To rinse a valve's lower seat, a second piston pushes a central rod 6 mm down. Design that piston. Heights are from the ceiling of its cylinder, which is 95 mm in bore.

- The ceiling has a 54 mm hole, sealed with an O-ring at +9. The piston rests against the ceiling, with up to 3620 N.
- Air at 5 bar comes in on top, through a hole at -40.8 to -43.8. The rim's seal is an 89.5 x 3 O-ring.
- A stop screw, M46x1.5 and 22 mm long, passes the push to the rod. Its collar seats at +25. It must be tightened with 10 N m, then locked by a 2.9 mm screw in one of its three holes, at 0, 130 and 260 degrees on a 25 mm radius.
- A polished 28 mm tube slides through the middle and needs a guide and a 33.5 x 5 rod seal. A 34 mm nut on it comes down to -18.
- The main piston's 46 mm hub rises to -53 and must stop there.

Dry, unoiled air; up to 40 K warmer than at assembly. Yearly need: 1,800.

The piston also has to guide the tube without oil, so I turn it from acetal and it needs no separate bush. The guide is 28.2 mm in bore and 23 long, with the rod seal in a groove inside it.

Acetal grows in the warmth: 94.4 × 0.00011 × 40 = 0.42 mm at the rim and 0.24 at the neck. The rim therefore has 0.6 mm of play and the 53.7 mm neck 0.3.

Air pushes with π/4 × (95² − 54²) × 0.5 = 2400 N. The neck's wall round the thread has 600 mm², so it sees 4 N/mm². A 60 mm shoulder meets the ceiling on about 360 mm², which makes 10 N/mm² at 3620 N.

The rim's underside at -53 stops the main piston. Its top at -44 stays just below the air hole. Above the guide the bore widens to 44.5 mm, to let the nut come down.

Twelve slots in the neck's end take a hook spanner while the stop screw is tightened, and then the lock screw.

The part in CadQuery (millimetres):

```python
"""Lift piston. The solid's z = 0 is the rim's underside, 53 below the cylinder's ceiling, and its neck points up.

Names that end in _Z are heights over a datum further down, from which the ceiling is at HEAD_LID_Z.
"""

import cadquery as cq

SEAT_LIFT = 6
SLIP = 0.1
RUN = 0.2
LOOSE = 0.4
EDGE, LEAD = 0.5, 1.5  # broken edge, lead-in
RING_SEAT = 0.3  # a sealing ring sits this tight on its groove's floor, on the diameter
CYLINDER_BORE = 100
HEAD_BORE = 95
BASE_TOP_Z = 413
HEAD_LID_Z = 619
ACTUATOR_TOP_Z = 636
HEAD_PILOT_Z = ACTUATOR_TOP_Z + 2
PILOT_Z = 390
PISTON_TUBE_D = 28
ROD_SEAL_D, ROD_SEAL_H = 33.5, 5
BUSH_ROOM = BASE_TOP_Z - PILOT_Z
PISTON_T = 9
LIFT_PISTON_Z = 566
LIFT_RING = (89.5, 3)
RING_GROOVE_W = 4
LIFT_NECK_D, LIFT_SHOULDER_D, LIFT_BORE = 54, 60, 44.5
LIFT_SLOTS, LIFT_SLOT_W, LIFT_SLOT_DEPTH = 12, 4, 5.5
UPPER_BUSH_Z, UPPER_ROD_SEAL_Z = LIFT_PISTON_Z + BUSH_ROOM, LIFT_PISTON_Z + PISTON_T
STOP_Z = HEAD_PILOT_Z + SEAT_LIFT
STOP_THREAD_D = 46
STOP_TAPPED = 24
LOCK_R = 25

# Of bearing polymer, it is also the piston tube's upper bush, and takes its rod seal before the actuator is shut
# The slots in its neck take a hook spanner against the stop screw (10 N m), and then the lock screw; its play allows for 40 K of warmth
datum, rim, crown, shoulder, neck = LIFT_PISTON_Z, (HEAD_BORE - LOOSE - RUN) / 2, LIFT_PISTON_Z + PISTON_T, LIFT_SHOULDER_D / 2, (LIFT_NECK_D - RUN - SLIP) / 2
thread, thread_end, bore = STOP_THREAD_D / 2, STOP_Z - STOP_TAPPED, (PISTON_TUBE_D + RUN) / 2

body = (
    cq.Workplane("XZ", origin=(0, 0, -datum))
    .moveTo(bore + EDGE, datum)
    .lineTo(rim - EDGE, datum)
    .lineTo(rim, datum + EDGE)
    .lineTo(rim, crown - LEAD)
    .lineTo(rim - LEAD, crown)
    .lineTo(shoulder + 2, crown)
    .tangentArcPoint((-2, 2))
    .lineTo(shoulder, HEAD_LID_Z - EDGE)
    .lineTo(shoulder - EDGE, HEAD_LID_Z)
    .lineTo(neck, HEAD_LID_Z)
    .lineTo(neck, STOP_Z - LEAD)
    .lineTo(neck - EDGE, STOP_Z)
    .lineTo(thread + EDGE, STOP_Z)
    .lineTo(thread, STOP_Z - EDGE)
    .lineTo(thread, thread_end)
    .lineTo(LIFT_BORE / 2, thread_end)
    .lineTo(LIFT_BORE / 2, UPPER_BUSH_Z)
    .lineTo(bore + EDGE, UPPER_BUSH_Z)
    .lineTo(bore, UPPER_BUSH_Z - EDGE)
    .lineTo(bore, datum + EDGE)
    .close()
    .revolve(360, (0, 0), (0, 1))
)

rod_seal = (
    cq.Workplane("XY", origin=(0, 0, UPPER_ROD_SEAL_Z - ROD_SEAL_H - EDGE - datum))
    .circle(ROD_SEAL_D / 2)
    .extrude(ROD_SEAL_H + EDGE)
)

piston_groove = (
    cq.Workplane("XY", origin=(0, 0, (PISTON_T - RING_GROOVE_W) / 2))
    .circle(CYLINDER_BORE / 2)
    .circle((LIFT_RING[0] + RING_SEAT) / 2)
    .extrude(RING_GROOVE_W)
)

slots = (
    cq.Workplane("XY", origin=(0, 0, STOP_Z - datum))
    .polarArray(LOCK_R, 0, 360, LIFT_SLOTS)
    .rect(LIFT_NECK_D - STOP_THREAD_D, LIFT_SLOT_W)
    .extrude(-LIFT_SLOT_DEPTH)
)

result = body.cut(rod_seal).cut(piston_groove).cut(slots)
```
